- The plate on which a delivery robot's whole cabinet stands.
- Datum: the robot's centre, at the plate's underside. X is across, y to the rear.
- Below: four risers, 17 mm hexagons with M6 threads, at x ±124, y −42 and 142.
- Also below: a moulded ABS band hangs from the plate by M4 inserts at (±195, ±110) and (0, ±210). It may shrink by 0.8 toward the middle.
- Above: two frame uprights, with feet from x = ±160 to ±186, y −120 to 165.
- Around it: the shells' tongues, inner outline 424 × 514, corners R77. They need backing.
- A 120 × 30 cable grommet for y = −158.
- Load: cabinet and goods, about 37 kg, swaying at sills; up to 600 N up or down at a riser.
- 2,000 a year.

The uprights stand outside the risers, so every sway bends the plate between them. That sets its thickness. From a foot's screw at x = 174 to the riser's edge is 41 mm. If 100 mm of width share the load, 600 × 41 / (100 × 4² / 6) = 92 MPa at 4 mm; 3 mm would give 164. I choose 4 mm S235, which leaves room for peaks that this sum doesn't show.

The plate stays flat: laser-cut, then powder coated. Its outline of 422 × 512 lies 1 mm inside the shells' tongues, close enough to back them and loose enough for moulded parts.

The band's six holes are slots, 1.6 longer than wide and pointing at the centre, so shrinkage doesn't strain its bosses. Three clinch nuts a side hold each foot, at y −105, 15 and 130; the last sits beside the rear riser, where the foot pulls up.

The model, in CadQuery:

```python
"""Cabinet floor. Its rim backs the shells' tongues in the band; slots take up the band's shrinkage."""

from math import atan2, degrees
import cadquery as cq

SIDES = (-1, 1)
width, length, corner = 430, 520, 80
wall = 3
lap_play = 0.2
shrink_play = 0.8  # a side, where a large moulding meets sheet metal
rod_x = 124
rod_y = 42
post_at = (rod_x, 142)
grommet_hole = (120, 30)
trunk_y = -158
floor_t = 4
foot_screw_x, foot_screw_y = 174, (-105, 15, 130)  # the last holds the foot down beside the rear riser
band_boss_at = [(s * 195, e * 110) for s in SIDES for e in SIDES] + [(0, e * 210) for e in SIDES]
CLEAR = {3: 3.4, 4: 4.5, 6: 6.6}
CLINCH = {3: (4.2, 6.3, 1.5), 4: (5.4, 7.9, 2), 6: (8.7, 11, 4)}  # shank, body, height

post_xy = [(s * post_at[0], post_at[1]) for s in SIDES]
riser_xy = [(s * rod_x, -rod_y) for s in SIDES] + post_xy
riser_screws = riser_xy
foot_screws = [(s * foot_screw_x, y) for s in SIDES for y in foot_screw_y]


def plan(inset):
    """The cabinet's outline, drawn in by an inset."""
    return (
        cq.Sketch()
        .rect(width - 2 * inset, length - 2 * inset)
        .vertices()
        .fillet(corner - inset)
    )


floor = (
    cq.Workplane("XY")
    .placeSketch(plan(wall + lap_play + shrink_play))
    .extrude(floor_t)
    .faces(">Z")
    .workplane(origin=(0, trunk_y, 0))
    .slot2D(*grommet_hole)
    .cutThruAll()
)

for x, y in band_boss_at:
    floor = (
        floor.faces(">Z")
        .workplane(origin=(x, y, 0))
        .slot2D(CLEAR[4] + 2 * shrink_play, CLEAR[4], degrees(atan2(y, x)))
        .cutThruAll()
    )

for places, d in ((riser_screws, CLEAR[6]), (foot_screws, CLINCH[4][0])):
    floor = floor.faces(">Z").workplane(origin=(0, 0, 0)).pushPoints(places).hole(d)

result = floor
```
